On the left side of a magnetic wall crawler, eight magnet blocks form a field 180 mm across and 120 mm fore and aft. This part backs them, closes their magnetic circuit and hangs them from the module's level floor. The field slopes 2 degrees, with its outboard edge nearer the tank; at its middle the blocks' tops lie 9.9 mm below the seat. From that middle, the floor's three M8 screws come down 41 mm inboard and 37 back, 54 outboard and 29 back, and 9 outboard and 87 ahead, and reach 6.4 mm below the seat. A 1 mm tray round the blocks, 134 mm deep over its sides, is fixed at its two ends. The pull is up to 7,600 N, centred 7 mm behind the middle. It works in spray; 40 a year.

The magnets slope and the floor is level, so the yoke itself is the wedge. It needs no tapered packing. S235 carries flux well and is cut from plate; its back is then milled on a 2 degree angle plate. It ends about 13 mm thick outboard and 6.7 mm inboard, and is zinc plated against the spray.

The body is 182 x 134 mm, so the tray fits round the blocks and screws into M3 threads in the yoke's ends. A lug 28 mm wide reaches forward to the third screw. That screw takes about 22% of the pull, 1,670 N; at the lug's root, 20 mm away, this makes 69 MPa in 10.2 mm of steel.

The M8 threads run right through and are square to the level back. The thinnest place with an M8 thread has 8.5 mm, more than the screws' 6.4 mm reach.

The part in CadQuery (millimetres):

```python
"""Left magnet yoke."""

from math import cos, radians, sin, tan
import cadquery as cq

SIDES = (-1, 1)  # left and right, or rear and front
PITCH = {3: 0.5, 8: 1.25}  # ISO 261 coarse
SILL_Z = 54  # lower edge of the drive modules
AIR_GAP, MAGNET_SLOPE, MAGNET_X, MAGNET_Y = 6, 2, 415, -63  # the gap is that of the outboard edge
POLE_SIZE = SIDE_MAGNET_SIZE = (90, 30, 30)  # magnetised along z, and along y
MAGNET_ROW, MAGNET_DEPTH = 2 * POLE_SIZE[0], 2 * (POLE_SIZE[1] + SIDE_MAGNET_SIZE[1])
SKID_W = 6
CAN_T = 1
CAN_SCREW_Y = 35
CAN_SCREW_Z = 34.3
YOKE_Z = CAN_T + POLE_SIZE[2]
YOKE_SIZE, YOKE_LUG_D = (MAGNET_ROW + 2 * CAN_T, MAGNET_DEPTH + 2 * (SKID_W + CAN_T), 15), 28
SHIM_T = 2
SHIMS = 2
YOKE_SCREWS = [(375, -100), (470, -92), (425, 24)]  # driven from inside the module


def blind(size, thread):
    """A pointed hole along +x from the origin; threads are plain, at the major diameter."""
    r = round(size - PITCH[size] + 0.01, 1) / 2
    depth = round(thread + 3 * PITCH[size])
    return (
        cq.Workplane("XY")
        .polyline([
            (0, 0),
            (0, size / 2),
            (thread, size / 2),
            (thread, r),
            (depth, r),
            (depth + r / tan(radians(59)), 0),
        ])
        .close()
        .revolve(360, (0, 0, 0), (1, 0, 0))
    )


def yoke_back():
    """The yoke's back, which lies level under the shims."""
    slope = radians(MAGNET_SLOPE)
    height = SILL_Z - SHIMS * SHIM_T - AIR_GAP - MAGNET_ROW / 2 * tan(slope)
    return cq.Plane(
        origin=(height * sin(slope), 0, height * cos(slope) - YOKE_Z),
        xDir=(cos(slope), 0, -sin(slope)),
        normal=(sin(slope), 0, cos(slope)),
    )


def make_magnet_yoke():
    """A wedge, thick at its outboard end."""
    x, y = MAGNET_X - YOKE_SCREWS[-1][0], YOKE_SCREWS[-1][1] - MAGNET_Y
    lug = cq.Workplane("XY").center(x, y / 2).slot2D(y + YOKE_LUG_D, YOKE_LUG_D, 90).extrude(YOKE_SIZE[2])
    yoke = cq.Workplane("XY").rect(*YOKE_SIZE[:2]).extrude(YOKE_SIZE[2]).union(lug)

    back = yoke_back()
    yoke = yoke.cut(cq.Workplane(back).rect(300, 300).extrude(2 * YOKE_SIZE[2]))

    screws = [(MAGNET_X - x, y - MAGNET_Y) for x, y in YOKE_SCREWS]
    yoke = yoke.cut(cq.Workplane(back).pushPoints(screws).circle(8 / 2).extrude(-YOKE_SIZE[2]))

    for end in SIDES:
        hole = blind(3, 8).translate((-YOKE_SIZE[0] / 2, end * CAN_SCREW_Y, CAN_SCREW_Z - YOKE_Z))
        yoke = yoke.cut(hole).cut(hole.mirror("YZ"))
    return yoke


result = make_magnet_yoke()
```
